The water jacket of a heated tank needs the front half of its outer wall. The rear half closes it along two vertical seams.

Heights are from the lower edge; angles run counter-clockwise, seen from above, from the first seam.

- Inside radius 607 mm, to suit the rim band above. The floor's upturned edge below has an outside radius of 610 mm.
- Height between floor edge and rim band: 1,162 mm.
- Outlet tube, 35 mm diameter: 110°, 52 mm up.
- Riser pipe opening, 24 mm: 20°, 90 mm up.
- Two heater sockets, 50 mm diameter: 12.5° and 27.5°, 45 mm up.
- A 10 kg control box hangs from a bracket welded on at about 26° to 31°, 756 to 1,134 mm up.
- Warm water inside at up to 0.2 bar; wet cleaning outside.
- 120 a year.

Pressure hardly loads this wall. At 0.2 bar, 3 mm sheet sees 0.02 × 607 / 3 = 4 MPa, so the thickness serves welding and handling, and gives the box bracket something firm to hold to. 304 stainless stands the water inside and the cleaning outside.

The half is laser cut from a flat blank of about 1,912 × 1,162 mm and rolled. A full ring would need a blank 3.8 m long, more than a 3 m sheet gives.

All four ports are cut in the flat, before rolling. They are small against the radius, so the sheet still rolls evenly. The tube and socket holes are 0.4 mm larger than what passes through them, which leaves a narrow gap to weld. The riser opening is cut at its full 24 mm. About 109 mm of sheet remains between the heater holes.

The model, in FreeCAD:

```python
"""Front shell."""

import math

import FreeCAD as App
import Part
from FreeCAD import Vector

SHELL_R, WALL, SEAM = 610, 3, 160
FLOOR_Z = 352
FLOOR_H = 26
RIM_Z = 1585
BAND_H = 45
JACKET_R = SHELL_R - WALL
BAND_Z = RIM_Z - BAND_H
SHELL_Z = FLOOR_Z + FLOOR_H
SHELL_H = BAND_Z - SHELL_Z
PLAY = 0.4  # of a tube or socket in its cut hole
FRONT = 270
OUTLET_Z = 430
OUTLET_D = 35
LEFT = 180
PIPE_LOW_Z = 468
PIPE_HOLE = 24
HEATER_Z = 423
HEATER_BEARINGS = (172.5, 187.5)
SOCKET_D = 50
FRONT_PORTS = [(FRONT, OUTLET_Z, OUTLET_D + PLAY), (LEFT, PIPE_LOW_Z, PIPE_HOLE), *[(b, HEATER_Z, SOCKET_D + PLAY) for b in HEATER_BEARINGS]]


def radial(bearing, z, r=SHELL_R):
    """A place on the wall, with z pointing outward."""
    a = math.radians(bearing)
    x, y = math.cos(a), math.sin(a)
    return App.Placement(Vector(r * x, r * y, z), App.Rotation(Vector(0, 0, 1), Vector(x, y, 0)))


r = JACKET_R
height = SHELL_H
start = SEAM
ports = FRONT_PORTS

profile = Part.makePolygon([
    Vector(r, 0, 0),
    Vector(r, 0, height),
    Vector(r + WALL, 0, height),
    Vector(r + WALL, 0, 0),
    Vector(r, 0, 0),
])
shell = Part.Face(profile).revolve(Vector(0, 0, 0), Vector(0, 0, 1), 180)
for bearing, z, d in ports:
    port = Part.makeCylinder(d / 2, 20, Vector(0, 0, -10))
    port.Placement = radial(bearing - start, z - SHELL_Z)
    shell = shell.cut(port)

result = shell
Part.show(result)
```
